Inside a sheet-steel control desk, a 24-way terminal block needs a firm seat on the back wall.

- The block's body is 300 x 44 mm. Its end ears are 20 mm wide and 5 mm thick.
- It is held by two M4 x 10 screws, 324 mm apart on its long centre line.
- The wall is 3 mm sheet, painted outside and hosed down, so no hole may go through it.
- Wires are pushed and pulled at the block during service, and the desk rides on a machine that vibrates.
- One per desk, twelve desks a year.

With no holes allowed in the wall, the threads need metal of their own. I weld a flat bar of S235 to the inside of the sheet before the desk is painted.

The screws have 5 mm left below the ears. A bar 8 mm thick holds all of that and leaves 3 mm before the wall. It also stiffens the thin sheet along the block's whole length.

The bar is 344 mm long, 10 mm beyond each M4 hole. At 24 mm it is a little wider than the ears but narrower than the block's body, which overhangs it by 10 mm above and below. The weld runs in that space and doesn't lift the block. Laser cutting gives the outline and its 3 mm corners. A laser doesn't cut a clean tapping hole for M4 in 8 mm steel, so both holes are drilled 3.3 mm and tapped right through before the bar is welded in. The program draws them at the thread's full 4 mm.

CAD program (build123d, mm):

```python
"""Terminal bar."""

from collections import namedtuple
from build123d import *

Plate = namedtuple("Plate", "w h t")
EDGE_BREAK = 0.5  # chamfer on the edges that broken picks; this bar has none
DESK_BLOCK_HOLES = (324, 0, 2, 1)
TERMINAL_BAR = Plate(344, 24, 8)
X = Vector(1, 0, 0)
Z = Vector(0, 0, 1)
ON_BASE = (Align.CENTER, Align.CENTER, Align.MIN)


def at(x=0, y=0, z=0, up=Z, right=None):
    """A frame with its z axis along up; where that is level, its y axis points to the roof."""
    if right is None:
        right = X if abs(up.normalized().Z) > 0.999 else Z.cross(up)
    return Plane((x, y, z), x_dir=right, z_dir=up).location


def grid(step_x, step_y, count_x=2, count_y=2):
    return [((i - (count_x - 1) / 2) * step_x, (j - (count_y - 1) / 2) * step_y) for i in range(count_x) for j in range(count_y)]


def spots(points, z=0, up=Z):
    return [at(x, y, z, up) for x, y in points]


def rounded(w, h, radius):
    with BuildSketch() as sketch:
        RectangleRounded(w, h, radius) if radius else Rectangle(w, h)
    return sketch.sketch


def bosses(frames, d, height, mode=Mode.ADD):
    with Locations(*frames):
        Cylinder(d / 2, height, align=ON_BASE, mode=mode)


def holes(frames, d, depth):
    """Holes along the z axis of each frame."""
    bosses(frames, d, depth, Mode.SUBTRACT)


def cut_plate(sketch, t, *patterns, broken=None):
    """A plate with patterns of holes, each (points, diameter); broken: picks the edges that are chamfered."""
    with BuildPart() as part:
        extrude(sketch, t)
        if broken:
            chamfer(broken(part), EDGE_BREAK)
        for points, d in patterns:
            holes(spots(points), d, t)
    return part.part


def square_plate(size, corner=0, *patterns, broken=None):
    return cut_plate(rounded(size.w, size.h, corner), size.t, *patterns, broken=broken)


result = square_plate(TERMINAL_BAR, 3, (grid(*DESK_BLOCK_HOLES), 4))
```
